A 3 kg battery lies on a flat tray in a spraying drone and must not slide out at the back, yet a mechanic has to draw it out that way in the field. Measure from the battery's rear face, aft, and up from the tray's top. Two M4 nuts sit under the tray 22 mm aft, 28 mm to each side of the middle. The tray's end is a tongue 84 mm wide that stops 31 mm aft. A foam cushion, 84 mm wide, 30 mm high and 10 mm thick, goes between battery and stop, with its middle 19 mm up. A hook-and-loop strap, 25 mm wide and 1.5 mm thick, runs lengthwise round battery and tray and down the middle of the battery's rear face, where the foam gives way to it. In a 2.5 g jolt the battery pushes aft with 74 N. Fuel vapour and spray get in here, and 300 are built a year.

A removable angle does this: take out two screws, loosen the strap, and the way aft is open. It is cut from 2 mm 5052 sheet, bent once and anodised.

The upright's face stands 10 mm behind the battery, so the cushion just fills the gap. It rises 34 mm, which backs the cushion's full height, and it is 84 mm wide, like the cushion and the tray's tongue. The foot ends flush with the tongue, 31 mm aft, and has two 4.5 mm holes for the M4 screws.

The jolt acts 18 mm above the foot's middle: 74 × 18 = 1,330 N mm. Beside the screw holes 75 mm of 2 mm sheet is left (50 mm³), so that is 27 MPa and no gussets are needed. The 2 mm inside radius suits this alloy, and the free corners are rounded so that they don't cut hands or leads.

CAD program (CadQuery, mm):

```python
"""Battery stop. With its two screws out and the strap loose, the battery slides out aft.
y runs aft, with the battery's rear face at y = 302; z runs up from the tray's top."""

import cadquery as cq

TRAY_T = 2
TRAY_YS = (117, 333)
TRAY_LEG = 32
BATTERY_SIZE = (170, 108, 72)
BATTERY_Y = 248
CUSHION = (84, 30, 10)
STOP_SCREW = (28, 324)
CLEARANCE = {3: 3.4, 4: 4.5, 5: 5.5, 6: 6.6, 8: 8.2}
SIDES = (1, -1)

LEG_CORNER = 5


def mirrored(*spots):
    return [(s * x, y) for x, y in spots for s in SIDES]


BATTERY_REAR = BATTERY_Y + BATTERY_SIZE[1] / 2
STOP_BEND_Y = BATTERY_REAR + CUSHION[2] + 2 * TRAY_T

t = TRAY_T
radius = TRAY_T
leg_y = STOP_BEND_Y - radius - t
leg_top = radius + t + TRAY_LEG - TRAY_T

piece = (
    cq.Workplane("YZ")
    .moveTo(TRAY_YS[1], 0)
    .lineTo(STOP_BEND_Y, 0)
    .tangentArcPoint((leg_y, t + radius), relative=False)
    .lineTo(leg_y, leg_top)
    .lineTo(leg_y + t, leg_top)
    .lineTo(leg_y + t, t + radius)
    .tangentArcPoint((STOP_BEND_Y, t), relative=False)
    .lineTo(TRAY_YS[1], t)
    .close()
    .extrude(CUSHION[0] / 2, both=True)
)
piece = piece.edges("|Z and >Y").fillet(3)
piece = piece.edges("|Y and >Z").fillet(LEG_CORNER)

result = (
    piece.copyWorkplane(cq.Workplane("XY", origin=(0, 0, t)))
    .pushPoints(mirrored(STOP_SCREW))
    .hole(CLEARANCE[4])
)
```
